- Holds the upper ends of a swing shaft and a guide rod in a sampler's tower. Datum: shaft axis at x = y = 0; z = 0 is the lower face of its bearing.
- Shaft bearing: 5 × 16 × 5 mm; the shaft ends at z 6.
- Guide rod: ⌀8 at (25, 34), ending at z 12; it must not turn or lift.
- Upright steel spine: face at y = 54, holes of 4.5 at x −6 and 25, z 7.
- Slotted sensor, hung at z 0 by M3 screws at (5.7, 24.5) and (24.7, 24.5). Its plug, 9.8 × 4.1, must pass upwards near (11.5, 38).
- An arm swings below z −3. Its tubes rise past this part, 39 mm from the shaft. A 1.6 mm line hangs at (−17, 30).
- A stop tube round the rod, 9 mm inside and 12 outside, pushes up with 40 N.
- 80 are built each year.

What matters is the distance between shaft and rod, since a slide on one moves a sleeve on the other. Both seats therefore open from below and can be cut in one clamping of a 14 mm block of 6061-T6.

The bearing's pocket is 15.99 mm and 5 deep, with a 12 mm relief above it for the shaft's end. The rod's hole is 8.03 mm, and an M4 set screw from the right side locks it.

Round the bearing the nose has a radius of 13 mm. That leaves 5 mm of wall and stays far inside the tubes' path. The left side ends at x = −13, about 3 mm from the hanging line. An 11 mm hole passes the sensor's plug, whose diagonal is 10.6.

Two M4 threads in the back meet the spine. The stop's 40 N acts 20 mm from it; about the top edge, 7 mm above the screws, that is 40 × 20/7 = 114 N on the pair, a light load. The head is anodised.

The part in CadQuery (millimetres):

```python
"""Tower head. Holds the tops of shaft and rod, and the lift's sensor."""

import math
import cadquery as cq


def polar(radius, angle):
    return (radius * math.cos(math.radians(angle)), radius * math.sin(math.radians(angle)))


def pitch_radius(teeth, pitch):
    return teeth * pitch / (2 * math.pi)


SHIM = 1  # thickness and bend radius of the sensor flags
LEAD = 0.5
PITCH = {3: 0.5, 4: 0.7, 5: 0.8}
RUN_OUT = 3  # pitches drilled beyond a blind thread
SLIP = 0.03
BEARING_625 = (5, 16, 5)
SWING_SEAT = BEARING_625[1] - 0.01
GT2 = {"pitch": 2, "inside": 0.25, "back": 0.38, "groove": 1.2, "depth": 0.75, "width": 6}
FORK_HOLES = (-9.5, 9.5)
WIRE_WAY_D = 11
SPINE_Y = 54
SPINE_SCREW_X = (-6, 25)
SPINE_THREAD = 9.5
BEARING_RELIEF = 12
HEAD = 14
HEAD_NOSE = 13
HEAD_RIGHT = 34
HEAD_WIRE_WAY, FORK_THREAD = (11.5, 38), 6.5
ROD_AT = (25, 34)
ROD = 8
BELT_AT = (9, 48)
LIFT_TEETH = 20
LIFT_RADIUS = pitch_radius(LIFT_TEETH, GT2["pitch"])
CARRIAGE_X = (BELT_AT[0] + LIFT_RADIUS + GT2["back"], 34)
LIFT_FORK_AT = (CARRIAGE_X[0] - SHIM / 2, 24.5)


def bore(body, place, diameter, depth=None, lead=0):
    """A hole from the place down, with a lead-in."""
    body = body.copyWorkplane(place)
    if lead:
        return body.cskHole(diameter, diameter + 2 * lead, 90, depth)
    return body.hole(diameter, depth)


def tapped(body, place, size, depth):
    """A blind thread and its drilled run-out."""
    body = bore(body, place, size, depth)
    return bore(body, place, size - PITCH[size], depth + RUN_OUT * PITCH[size])


def underside(x, y):
    """A place on the bottom face, facing down."""
    return cq.Workplane("YX", origin=(x, y, 0))


HEAD_FORK_SCREWS = [(LIFT_FORK_AT[0] + x, LIFT_FORK_AT[1]) for x in FORK_HOLES]

nose = polar(HEAD_NOSE, -45)
corners = [(HEAD_RIGHT, nose[1] + HEAD_RIGHT - nose[0]), (HEAD_RIGHT, SPINE_Y), (-HEAD_NOSE, SPINE_Y)]
head = (
    cq.Workplane("XY")
    .polyline([nose, *corners, (-HEAD_NOSE, 0)])
    .threePointArc(polar(HEAD_NOSE, 247.5), nose)
    .close()
    .extrude(HEAD)
    .edges("|Z")
    .edges(">X or >Y")
    .fillet(2)
)

head = bore(head, underside(0, 0), SWING_SEAT, BEARING_625[2], LEAD)
head = bore(head, underside(0, 0), BEARING_RELIEF)
head = bore(head, underside(*ROD_AT), ROD + SLIP, lead=LEAD)
for p in HEAD_FORK_SCREWS:
    head = tapped(head, underside(*p), 3, FORK_THREAD)
head = bore(head, underside(*HEAD_WIRE_WAY), WIRE_WAY_D)
for x in SPINE_SCREW_X:
    head = tapped(head, cq.Workplane("ZX", origin=(x, SPINE_Y, HEAD / 2)), 4, SPINE_THREAD)
side = cq.Workplane("YZ", origin=(HEAD_RIGHT, ROD_AT[1], HEAD / 2))
head = bore(head, side, 4, HEAD_RIGHT - ROD_AT[0])

result = head
```
